A mower's batteries and motor drivers sit in a bay under a folded steel lid. The lid is open at both ends, and this part closes one end and lets cooling air through. Datum: the bay's front face (y = 0) and the top of its end wall (z = 0).

- Lid, inside: front at y 1.9; roof at z 104.1 back to y 158.4; then a slope down to y 251.1, z 44; then straight down. Inside bend radius 2 mm. Welded in.
- A rubber strip, 3.75 mm high, lies on the end wall and should be squeezed by about 0.75 mm.
- On one side an 80 mm square fan, 25 mm deep, blows out. Its bore is 76.4 mm, its hub 35 mm across, and its M4 holes are 71.5 mm apart. Air enters on the other side.
- No opening wider than 5 mm.
- One design for both ends, 600 a year.

Both ends need the same outline and the same passage for air, so one flat plate serves as inlet and as fan mount. It is laser-cut from 1.9 mm S235.

The outline follows the lid's inside, with corners of 2.5 mm radius to clear its bends. The lower edge stands 3 mm above the end wall and so presses the strip by 0.75 mm.

The fan's centre is at y 67, z 55, under the flat part of the roof, where the 80 mm frame fits with about 9 mm above it. Eleven slots, 4 mm high at a pitch of 6.5 mm, fill the circle of the fan's bore. Each is as long as the circle is wide at its height. Together they open about 2740 mm² on the inlet side. On the other side the fan's hub covers about 580 mm² of this; the 2160 mm² left are six tenths of the ring that the fan's blades sweep. The airflow through both plates is still to be measured.

Four 4.5 mm holes take the fan's screws; on the inlet side they stay empty.

CAD program (build123d, mm):

```python
"""Lid bulkhead. The brief's datum (y = 0, z = 0) lies at y 303, z 455 here."""

import math
from build123d import *

SKIN = 1.9
SHEET = 3.04
PLATE = 4.76
BEND_R = {SKIN: 2, SHEET: 3.2, PLATE: 5}  # inside radius for each thickness
CLEAR = {3: 3.4, 4: 4.5, 5: 5.5, 6: 6.6, 8: 9, 10: 11, 12: 13}
SEAM_Z = 455
TRAY_FRONT = 303
TRAY_REAR = 556
LID_LINE = [(TRAY_FRONT, SEAM_Z + 3), (TRAY_FRONT, 561), (462, 561), (TRAY_REAR, 500), (TRAY_REAR, SEAM_Z + 3)]
FAN_AT, VENT_W, VENT_PITCH, VENT_SLOTS = (370, 510), 4, 6.5, 11  # y, z; air enters by the left bulkhead's slots, and a fan blows it out by the right one's
FAN_BORE = 76.4
FAN_BOLT = 71.5 / 2


def square(half):
    return [(a * half, b * half) for a in (1, -1) for b in (1, -1)]


def beside(line, d):
    """The polyline that runs at d to the left of line."""
    p = [Vector(*q) for q in line]
    normals = [Vector(-(b - a).Y, (b - a).X).normalized() for a, b in zip(p, p[1:])]
    pairs = zip([normals[0], *normals], [*normals, normals[-1]])
    return [tuple(q + (m + n) * (d / (1 + m.dot(n))))[:2] for q, (m, n) in zip(p, pairs)]


def outline(points, plane=Plane.XY):
    """A polygon; a third number at a corner rounds it."""
    with BuildSketch() as sketch:
        with BuildLine():
            Polyline(*[p[:2] for p in points], close=True)
        make_face()
        for p in points:
            if len(p) > 2:
                fillet(sketch.vertices().sort_by_distance((*p[:2], 0))[0], p[2])
    face = sketch.face()
    return plane * (face if face.normal_at().Z > 0 else -face)


ALONG_X = Plane.YZ


def cover_end(line):
    inside = beside(line[::-1], SKIN)
    with BuildPart() as end:
        extrude(outline([inside[0], *[(*p, BEND_R[SKIN] + 0.5) for p in inside[1:-1]], inside[-1]], ALONG_X), SKIN)
    return end.part


with BuildPart() as bulkhead:
    add(cover_end(LID_LINE))
    with BuildSketch(ALONG_X), Locations(FAN_AT):
        for k in range(VENT_SLOTS):
            up = VENT_PITCH * (k - VENT_SLOTS // 2)
            with Locations((0, up)):
                SlotOverall(round(math.sqrt(FAN_BORE**2 - 4 * up**2)), VENT_W)
        with Locations(*square(FAN_BOLT)):
            Circle(CLEAR[4] / 2)
    extrude(amount=SKIN, mode=Mode.SUBTRACT)

result = bulkhead.part
```
